- Closes the outside of a robot's wheel, hides its screws and keeps a decorative ring in place.
- Datum: the robot's mid-plane, with z outward along the wheel axis.
- Wheel: a web from z = 31.8 to 33.6 with four slots at 90 degrees, each 6.3 mm wide and from 26.5 to 28.5 mm radius.
- Ring: a ledge from 29.4 to 31 mm radius with its top at z = 37.3, and a wall outside it from 31.2 mm radius up to z = 38.
- Screw heads reach z = 39.6 within 15 mm of the axis.
- Outermost point: z = 50 at most. The robot must not come to rest on this face.
- It should come off for repair, at about 40 N straight outward, yet offer claws and teeth no edge.
- 60,000 a year, in white.

A flat cap would be a place to lie on, so this one is domed, rising from z = 38.3 at its 31 mm rim to 48.2 in the middle. The 2.4 mm shell clears the screw heads. Its rim sits on the ring's ledge and traps it, and meets the ring's wall almost flush, so nothing can hook under it. A suction cup pulls it off.

Four hooks reach through the slots. They are 0.9 mm thick and 6 mm wide, with 0.55 mm barbs. To pass the slot each bends about 0.45 mm over 6 mm, a strain of 1.5 x 0.9 x 0.45 / 36 = 1.7%, which ABS bears for the few times a cap comes off. The barbs slope on the holding side too, so that a firm pull frees them. The 40 N is an estimate until caps are pulled. It is an ABS moulding, with small slides in the tool behind the barbs.

The part in CadQuery (millimetres):

```python
"""Wheel cap."""

import math
import cadquery as cq

DRAFT, PIN_DRAFT = 0.6, 1  # on ribs and pockets; on bosses and core pins
RING_IN = (31, 38.3)
POLE_Z = 48.2
CAP_T = 2.4
WEB_Z = (31.8, 33.6)
CAP_Z = 37.3
HOOK_R, HOOK_W, BARB = (27.5, 28.4), 6, 0.55
BARB_ROOM = 0.25  # between a square barb and its ledge, so that it clicks in at every tolerance


def lean(height, draft=DRAFT):
    return height * math.tan(math.radians(draft))


def dome_arc(r, z, pole):
    """From (r, z) to the pole."""
    radius = (r * r + (pole - z) ** 2) / (2 * (pole - z))
    return (r / 2, pole - radius + math.sqrt(radius**2 - r * r / 4)), (0, pole)


def hook(inner, outer, root, edge, barb=BARB, ramp=BARB):
    """Side view of a snap hook that hangs from root and catches under edge, with a 30 degree lead-in. A barb with a ramp lets go at a firm pull; a square one stays."""
    catch = edge + (0.05 if ramp else -BARB_ROOM)
    crest = catch - ramp
    tip = crest - 0.2 - (barb + 0.25) * math.sqrt(3)
    return [(inner, root), (inner + lean(root - tip, PIN_DRAFT), tip), (outer - 0.25, tip), (outer + barb, crest - 0.2), (outer + barb, crest), (outer, catch), (outer, root)]


def make_wheel_cap():
    """It covers the axle screw, and comes off with a suction cup at about 40 N."""
    inner_r = HOOK_R[1] - 0.2
    cap = (
        cq.Workplane("XZ")
        .moveTo(0, POLE_Z - CAP_T)
        .threePointArc(dome_arc(inner_r, CAP_Z, POLE_Z - CAP_T)[0], (inner_r, CAP_Z))
        .lineTo(RING_IN[0], CAP_Z)
        .lineTo(*RING_IN)
        .threePointArc(*dome_arc(*RING_IN, POLE_Z))
        .close()
        .revolve(360, (0, 0), (0, 1))
    )
    snap = cq.Workplane("XZ").polyline(hook(*HOOK_R, CAP_Z + 1.5, WEB_Z[0])).close().extrude(HOOK_W / 2, both=True)
    for k in range(4):
        cap = cap.union(snap.rotate((0, 0, 0), (0, 0, 1), 90 * k))
    return cap


result = make_wheel_cap()
```
